A 5.1 kg battery slides into a vehicle through a rear door and rests against a stop at its far end. When the door is shut, something must keep the battery from sliding back and rattling.

- The door's inner face is 27 mm from the battery, give or take a millimetre or two.
- Two plugs stick out of the battery toward the door, 60 mm to each side of its middle. Each is 16 mm wide, and its leads rise from it.
- The battery's face is 170 mm wide and 84 high.
- Braking and slopes push the battery toward the door with up to 35 N, and bumps with 50 N.
- The door is closed by hand with two thumb screws.
- It must stay with the door when that comes off, and must not soak up water.
- 12 vehicles a year, one each.

A hard stop would rattle or jam, since the gap varies by a millimetre or two. Foam takes that up. I use closed-cell EPDM, which does not soak up water, and glue the block to the door.

The block is 36.5 mm long in a 27 mm gap, so the shut door squeezes it by 9.5 mm, about a quarter. A gap 2 mm wider still leaves a fifth.

The plugs leave 104 mm between them. A block 100 mm wide and 20 high fits there and presses on 2,000 mm². To hold 50 N it needs 0.025 MPa. A medium grade of closed-cell foam gives more than that at a quarter's squeeze, yet two thumb screws still close the door easily.

It is a plain rectangle, laser-cut from 20 mm sheet, so it needs no cutting die.

The part in build123d (millimetres):

```python
"""Door pad."""

from functools import cache
from math import radians, sin, tan
from build123d import *

TUB_X = 273
HULL_T = 3
BATTERY_X = -243


def joined_up(corners):
    """A face from corners that are single points, or arcs of three points."""
    edges = [Edge.make_three_point_arc(*c) for c in corners if len(c) == 3]
    edges += [Edge.make_line(a[-1], b[0]) for a, b in zip(corners, corners[1:] + corners[:1]) if (Vector(a[-1]) - Vector(b[0])).length > 1e-6]
    return Face(Wire(edges))


def poly(*points):
    """A polygon; a third number rounds that corner."""
    corners = []
    for before, p, after in zip(points[-1:] + points[:-1], points, points[1:] + points[:1]):
        here, r = Vector(p[:2]), p[2] if len(p) > 2 else 0
        a, b = (Vector(before[:2]) - here).normalized(), (Vector(after[:2]) - here).normalized()
        half = radians(a.get_angle(b)) / 2
        corners.append([here + a * (r / tan(half)), here + (a + b).normalized() * (r / sin(half) - r), here + b * (r / tan(half))] if r else [here])
    return joined_up(corners)


def rect(x0, x1, y0, y1, r=0):
    return poly((x0, y0, r), (x1, y0, r), (x1, y1, r), (x0, y1, r))


def pad(outlines, z0, z1, plane=Plane.XY, mode=Mode.ADD):
    with BuildSketch(plane.offset(min(z0, z1))) as sketch:
        for outline in outlines if isinstance(outlines, list) else [outlines]:
            add(outline)
    extrude(sketch.sketch, abs(z1 - z0), dir=plane.z_dir, mode=mode)


@cache
def make_door_pad():
    """Foam that keeps the battery against its stop, drawn as it is before the door squeezes it by a quarter.
    x runs forward from the vehicle's middle and z up from the ground: the door's inner face is at x = -270, the battery's face at x = -243 and its underside at z = 95."""
    with BuildPart() as block:
        pad(rect(HULL_T - TUB_X, BATTERY_X + 9.5, -50, 50), 136, 156)
    return block.part


result = make_door_pad()
```
